The drone's lid is a thin formed plastic dome that won't keep its edge round or flat by itself. We need a part inside that edge to do so, and to carry seal and hinge.

Datum is the body's axis and the plane on which the seal's adhesive back lies. The dome's inside is a sphere of radius 211, centred 142.5 below that plane. The seal covers radii 137 to 144, hangs down, and pushes back with 25 N per metre when shut. A hatch rim of radius 133 stands up inside it, and must stay clear as the plastic grows with heat. The hinge leaf lies against the underside at the front, with two M3 studs pointing up at 147.5 from the axis, 10 to each side; their nuts go on from above. The dome's edge is notched there for the hinge, 33 wide and in to a radius of 155.1. A latch pulls the dome down at the rear only. Rain runs over the outside. Build rate: 100 a year.

A seal squeezed evenly all round needs a stiff, flat, unbroken ring. The total push is small, 25 N/m over 0.88 m, or 22 N, but thin sheet alone, held only at hinge and latch, would still bow by centimetres. Bonded into the dome it is enough: the dome's edge can't wave up and down without going out of round, and that the ring resists with its full width. I cut the ring in one piece from 0.8 mm 6061; it weighs about 36 g.

The bore has a radius of 137, level with the seal's inner edge and 4 mm clear of the hatch rim. The outside follows from the sphere: 0.2 mm above the datum plane its inside has a radius of 155.4. Above that small land the edge is bevelled at 45°, close to the dome's own slope there, so the ring lies against the plastic all the way round, in the hinge's notch with the upper half of its bevel, and the glue line has no gap for water. Warmed by 35 K, the plastic outgrows the ring by about 0.3 mm in radius, so the glue must be elastic, laid as a fillet all round.

That leaves a band 18 mm wide, room for the seal with the hinge studs outside it. The studs get 3.4 mm holes. These lie outside the seal and open into the dry side of the lid, so the hinge leaf must be bedded in sealant. A router cuts everything from one side, with a chamfer mill for the bevel.

The part in OpenSCAD (millimetres):

```openscad
// Lid ring. Keeps the lid's edge round, and so flat, and carries the hinge and the seal; its bevel lies against the dome all round.

$fn = 360;

CLEAR_M3 = 3.4;
LEDGE = 49.5;
DOME_R = 212;
CROWN = 123;
DOME_Z = CROWN - DOME_R;
LID_WALL = 1;
LID_INNER = DOME_R - LID_WALL;
HINGE_Y = -158.5;
KNUCKLE = 4;
HINGE_STUDS = [[-10, 11], [10, 11]];
RING_Z = LEDGE + KNUCKLE;
HINGE_HOLES = [for (p = HINGE_STUDS) [p[0], HINGE_Y + p[1]]];
RING_BORE_R = 137;
RING_T = 0.8;
RING_LAND = 0.2;
RING_R = sqrt(pow(LID_INNER, 2) - pow(RING_Z + RING_LAND - DOME_Z, 2));
eps = 0.01;

module ring() {
    bevel = RING_T - RING_LAND;
    difference() {
        rotate_extrude()
            polygon([
                [RING_BORE_R, 0],
                [RING_R, 0],
                [RING_R, RING_LAND],
                [RING_R - bevel, RING_T],
                [RING_BORE_R, RING_T]
            ]);
        for (p = HINGE_HOLES)
            translate([p[0], p[1], -eps])
                cylinder(h = RING_T + 2 * eps, d = CLEAR_M3);
    }
}

ring();
```
